Where a thruster enters the side of an underwater vehicle's hull, the curved wall needs a flat, sealed seat.

- Hull: aluminium 6061 tube, 360 outside diameter, 10 wall. The opening is cut to suit and the seat is welded in. The nearest neighbour's centre is 203 away along the hull.
- The thruster's flange, 86 across, bears on a plane 192 from the hull's axis.
- Its spigot, 64 across, carries an O-ring 5 to 8 behind that plane. A motor can 62 across follows it into the hull.
- Four M4 screws on a 75 circle, at 60°, 120°, 240° and 300° from the vehicle's fore-and-aft or upright line.
- 3.5 MPa outside, air inside; 130 N of thrust, 96 out from the plane.
- Salt water. 72 a year.

This seat must also replace the strength that the opening takes away. A 104 mm hole removes 104 x 10 = 1,040 mm² of wall. A ring 103.8 across, 64 in the bore and 36 long puts back about 1,430.

Its length is shared out: the ring reaches about as far inside the wall's crown as outside, so the pressure's push through the wall passes near its middle and hardly twists it. It still projects past the wall at the sides, where the hull curves away.

It is turned from hollow 6061 bar, the hull's own alloy. Welding pulls the bore out of round, so the 64 mm seal bore is finished after the hull's last weld, and a 1 mm chamfer leads the O-ring in. The M4 holes are 11 deep and blind, so no screw can leak into the hull. A 4 mm chamfer round the outer face still leaves 95.8 of flat under the 86 flange.

CAD program (OpenSCAD, mm):

```openscad
// Thruster boss.

$fn = 180;

eps = 0.01;

PITCH = 0.7;  // M4
POINT = 0.3;  // a drill's point, in diameters

WELD_GAP = 0.2;
BOSS_D = 104;
BOSS_L = 36;
BOSS_BORE = 64;
FLANGE_SCREW_R = 37.5;
FLANGE_SCREWS = [60, 120, 240, 300];
FLANGE_SCREW_D = 4;
THREAD_DEPTH = 11;


// The half section of the boss, with its chamfers.
module half_section() {
    outside = (BOSS_D - WELD_GAP) / 2;
    inside = BOSS_BORE / 2;
    polygon([
        [outside - 1, -BOSS_L],
        [outside, -BOSS_L + 1],
        [outside, -4],
        [outside - 4, 0],
        [inside + 1, 0],
        [inside, -1],
        [inside, -BOSS_L + 0.5],
        [inside + 0.5, -BOSS_L]
    ]);
}


// A blind tapped hole, down from z = 0. It ends in the drill's point.
module tapped(d, depth) {
    core = (d - PITCH) / 2;
    deep = depth + 3 * PITCH;  // three pitches past the thread
    rotate_extrude()
        polygon([
            [0, eps],
            [0, -deep - 2 * POINT * core],
            [core, -deep],
            [core, -depth],
            [d / 2, -depth],
            [d / 2, eps]
        ]);
}


difference() {
    rotate_extrude() half_section();
    for (a = FLANGE_SCREWS)
        rotate([0, 0, a])
            translate([FLANGE_SCREW_R, 0, 0])
                tapped(FLANGE_SCREW_D, THREAD_DEPTH);
}
```
